The floor under a robot's locker carries the goods above and the door's drive below. Datum: the robot's axis, y pointing away from the door, whose side is the front here, z = 0 at the tops of two supporting legs.

Interfaces:
- Legs with M4 threads at (±70, −76).
- Side plates with inner faces at x = ±150, and M5 screws from outside at y = 0 and 46, z = −17.
- A plastic locker liner lies on top, screwed down with M4 at (±90, ±95) and (±90, 0).
- The drive's bracket hangs below on M4 at (±46, −112).
- The sinking door's inner face passes in front, on a 171 mm radius about y = 19. It must never touch.

Loads: 100 N of goods. When someone leans on the door, the drive pulls down with 270 N at y = −158. Quantity: 2,000 a year.

The worst load hangs in front of the legs, so the part works as a short cantilever there: 270 × 82 = 22 N m. At the legs' holes a 3 mm steel sheet, 246 mm wide, sees about 62 MPa. That is comfortable for S235, so no ribs are needed.

It is laser cut, bent and zinc plated. Two tabs, each 70 mm long, are bent down at the sides and lie against the side plates. They hold clinch nuts M5, because the screws come from outside and nobody can reach behind.

The front edge is an arc of 167.5 mm radius, which leaves 3.5 mm to the passing door. On top, the liner's screws go into clinch nuts pressed in from below, and two pressed studs carry the drive's bracket. The legs' screws pass through plain holes. A 120 × 70 mm window is cut behind the middle.

The model, in build123d:

```python
"""Shelf."""

import math
from build123d import *

DOOR_EDGE = (0, -212, 879)
DOOR_LEAN = 5
DOOR_R = 206


def pair(x, *rest):
    return [(x, *rest), (-x, *rest)]


def four(x, y, centre=(0, 0)):
    return [(centre[0] + i * x, centre[1] + j * y) for j in (1, -1) for i in (1, -1)]


def tan(degrees):
    return math.tan(math.radians(degrees))


SHEET = 3
CLEAR = {3: 3.4, 4: 4.5, 5: 5.5, 6: 6.6}  # ISO 273 medium
CLINCH_HOLE = {3: 4.2, 4: 5.4, 5: 6.4}
SHELF_Z = 603
SHELF_LEGS = pair(70, -76)
POST = 20
POST_X = 163
SIDE_X = POST_X - POST / 2 - SHEET
SHELF_SCREWS = [(0, 586), (46, 586)]
LINER_HALF = 123
LINER_SCREWS = four(90, 95) + pair(90, 0)
PANEL_R = 171
PANEL_GAP = 2.5
MOTOR_STUDS = pair(46, -112)
RIGHT = (1, 0, 0)


def both_sides(half):
    return [*half, *[(-x, y) for x, y in reversed(half)]]


def facing(point, direction):
    return Plane(origin=point, z_dir=direction).location


def across(y):
    """The upright plane at y, drawn on as (x, height); its normal is -Y."""
    return Plane.XZ.offset(-y)


def faces_of(points, thickness):
    """The corners of a wall's left and right face, from its mid-thickness points."""
    line = [Vector(p) for p in points]
    normals = [Vector(0, 0, 1).cross(b - a).normalized() for a, b in zip(line, line[1:])]
    mitres = [normals[0], *[(a + b) / (1 + a.dot(b)) for a, b in zip(normals, normals[1:])], normals[-1]]
    return [[p + m * s * thickness / 2 for p, m in zip(line, mitres)] for s in (1, -1)]


def bent(points, thickness):
    """The section of a sheet along these mid-thickness points, with an inside radius of one thickness."""
    left, right = faces_of(points, thickness)
    with BuildSketch() as sketch:
        Polygon(*right, *left[::-1], align=None)
        for k in range(1, len(points) - 1):
            turns_left = (left[k] - left[k - 1]).cross(left[k + 1] - left[k]).Z > 0
            inside, outside = (left[k], right[k]) if turns_left else (right[k], left[k])
            fillet(sketch.vertices().sort_by_distance(inside)[0], thickness)
            fillet(sketch.vertices().sort_by_distance(outside)[0], 2 * thickness)
    return sketch.sketch


def behind_door(z, gap):
    """The plan at this height of all that stays clear of the sinking door's panel."""
    y = DOOR_EDGE[1] + DOOR_R / math.cos(math.radians(DOOR_LEAN)) + (DOOR_EDGE[2] - z) * tan(DOOR_LEAN)
    with BuildSketch() as sketch:
        with Locations((0, y)):
            Circle(PANEL_R - gap)
        with Locations((0, 100)):
            Rectangle(400, 300)
    return sketch.sketch


side, drop = SIDE_X - SHEET / 2, SHELF_SCREWS[0][1] - SHELF_Z
with BuildPart() as part:
    with BuildSketch():
        with Locations((0, -20)):
            RectangleRounded(2 * LINER_HALF, 350, 30)
        add(behind_door(SHELF_Z, PANEL_GAP + 1), mode=Mode.INTERSECT)
    extrude(amount=SHEET)
    extrude(across(58) * bent(both_sides([(side, drop - 10), (side, SHEET / 2)]), SHEET), 70)
    with BuildSketch():
        with Locations((0, 85)):
            RectangleRounded(120, 70, 15)
        with Locations(*SHELF_LEGS):
            Circle(CLEAR[4] / 2)
        with Locations(*LINER_SCREWS):
            Circle(CLINCH_HOLE[4] / 2)
        with Locations(*MOTOR_STUDS):
            Circle(2)
    extrude(amount=SHEET, mode=Mode.SUBTRACT)
    with Locations(*[facing((0, y, drop), RIGHT) for y, _ in SHELF_SCREWS]):
        Hole(CLINCH_HOLE[5] / 2)

result = part.part
```
